Needed: 320,000 small building bricks a year, sixteen for each toy vehicle, where they fill walls, keel and props. Each sits on two studs 8 mm apart, 4.8 mm across and 1.7 mm high, and offers two more of the same at exactly 9.6 mm above its base. Other bricks stand close on all four sides, so it must keep inside a cell of 16 x 8 mm, with nothing standing proud. It should hold with about 3 N a stud, come off by hand and go back on many times. A child leaning on the vehicle may put up to 50 N straight down through one brick.

Grip and fit decide this brick. It is moulded in ABS, 15.8 x 7.8 mm at the base, so neighbours stand 0.2 mm apart. The sides lean in by 0.6 degrees to leave the mould.

Walls of 1.2 mm are enough: 50 N on about 51 mm² of wall is 1 MPa. They would be too far apart to hold a stud, so a rib 1 mm wide at each stud closes the gap to 4.78 mm, which is 0.02 mm tight. The ribs are straight for the lowest 2.1 mm, where the studs reach, and drafted above. A 3.2 mm post between the studs grips them from the inside, and a 1.2 mm web higher up ties it to the long walls.

A gate on a side would leave a stub against the next brick. The brick is filled through one stud instead, in a well 0.5 mm deep, so the stub stays below whatever is pressed on top.

The part in CadQuery (millimetres):

```python
"""Brick 1x2."""

import math
import cadquery as cq

PITCH = 8
PLATE = 3.2
BRICK = 3 * PLATE
GAP = 0.1  # every piece stands this far inside its grid lines
UNIT = PITCH - 2 * GAP
STUD_D = 4.8
STUD_H = 1.7
STUD_LEAD = 0.2
DIMPLE_D = 2.8  # cores each stud from below
GATE_WELL_D, GATE_WELL_H = 2, 0.5  # in the top of one stud: keeps the gate's stub clear of the piece above
GRIP = 0.02  # interference of the studs, about 3 N a stud; brick moulds hold these faces to 0.01
TOP = 1.1
SEAT = PLATE - TOP  # depth of the undrafted stud seat
WALL = (UNIT - STUD_D + GRIP) / 2
BRICK_WALL, STUD_RIB = 1.2, 1  # a tall piece has thinner walls, and grips each stud by a rib
POST_D = PITCH - STUD_D + GRIP
DRAFT = 0.6
LEAN = math.tan(math.radians(DRAFT))
WEB = 1.2

nx = 2
ny = 1
height = BRICK
depth = height - TOP
lean = (depth - SEAT) * LEAN


def gripper():
    """Post under a brick: straight where the studs grip it, drafted above."""
    post = cq.Workplane("XY").circle(POST_D / 2).extrude(SEAT)
    upper = cq.Solid.makeCone(POST_D / 2, POST_D / 2 + lean, depth - SEAT, cq.Vector(0, 0, SEAT))
    return post.union(cq.Workplane(obj=upper))


def hollow():
    """The room under a brick, with its post left standing."""
    outline = (
        cq.Sketch()
        .rect(nx * PITCH - 2 * (GAP + BRICK_WALL), ny * PITCH - 2 * (GAP + BRICK_WALL))
        .rarray(PITCH, ny * PITCH - 2 * GAP, nx, 2)
        .rect(STUD_RIB, 2 * WALL, mode="s")
        .reset()
        .rarray(nx * PITCH - 2 * GAP, PITCH, 2, ny)
        .rect(2 * WALL, STUD_RIB, mode="s")
        .reset()
    )
    seat = cq.Workplane("XY").placeSketch(outline).extrude(SEAT)
    upper = cq.Workplane("XY", origin=(0, 0, SEAT)).placeSketch(outline).extrude(depth - SEAT, taper=DRAFT)
    return seat.union(upper).cut(gripper())


brick = (
    cq.Workplane("XY")
    .rect(nx * PITCH - 2 * GAP, ny * PITCH - 2 * GAP)
    .extrude(height, taper=DRAFT)
    .cut(hollow())
)

# webs tie the posts to the walls
web = (
    cq.Workplane("XY", origin=(0, 0, SEAT))
    .rect(WEB - 2 * lean, PITCH - WALL - 2 * lean)
    .workplane(offset=depth - SEAT)
    .rect(WEB, PITCH - WALL)
    .loft()
)
brick = brick.union(web)

studs = (
    cq.Workplane("XY", origin=(0, 0, height))
    .rarray(PITCH, PITCH, nx, ny)
    .circle(STUD_D / 2)
    .extrude(STUD_H)
    .faces(">Z")
    .edges()
    .chamfer(STUD_LEAD)
)
brick = brick.union(studs)

dimple = cq.Solid.makeCone(DIMPLE_D / 2, DIMPLE_D / 2 - 0.2, STUD_H)
dimples = (
    cq.Workplane("XY", origin=(0, 0, height - TOP))
    .rarray(PITCH, PITCH, nx, ny)
    .eachpoint(lambda loc: dimple.moved(loc), useLocalCoordinates=True)
)
brick = brick.cut(dimples)

# Sinks the top of a stud round the gate; its dimple is shallower by as much.
gate_x = -PITCH / 2
stud_top = height + STUD_H
plug = (
    cq.Workplane("XY", origin=(gate_x, 0, stud_top - TOP - GATE_WELL_H))
    .circle(DIMPLE_D / 2)
    .extrude(TOP + GATE_WELL_H)
)
well = cq.Solid.makeCone(
    GATE_WELL_D / 2 - 0.1, GATE_WELL_D / 2, GATE_WELL_H, cq.Vector(gate_x, 0, stud_top - GATE_WELL_H)
)

result = brick.union(plug).cut(cq.Workplane(obj=well))
```
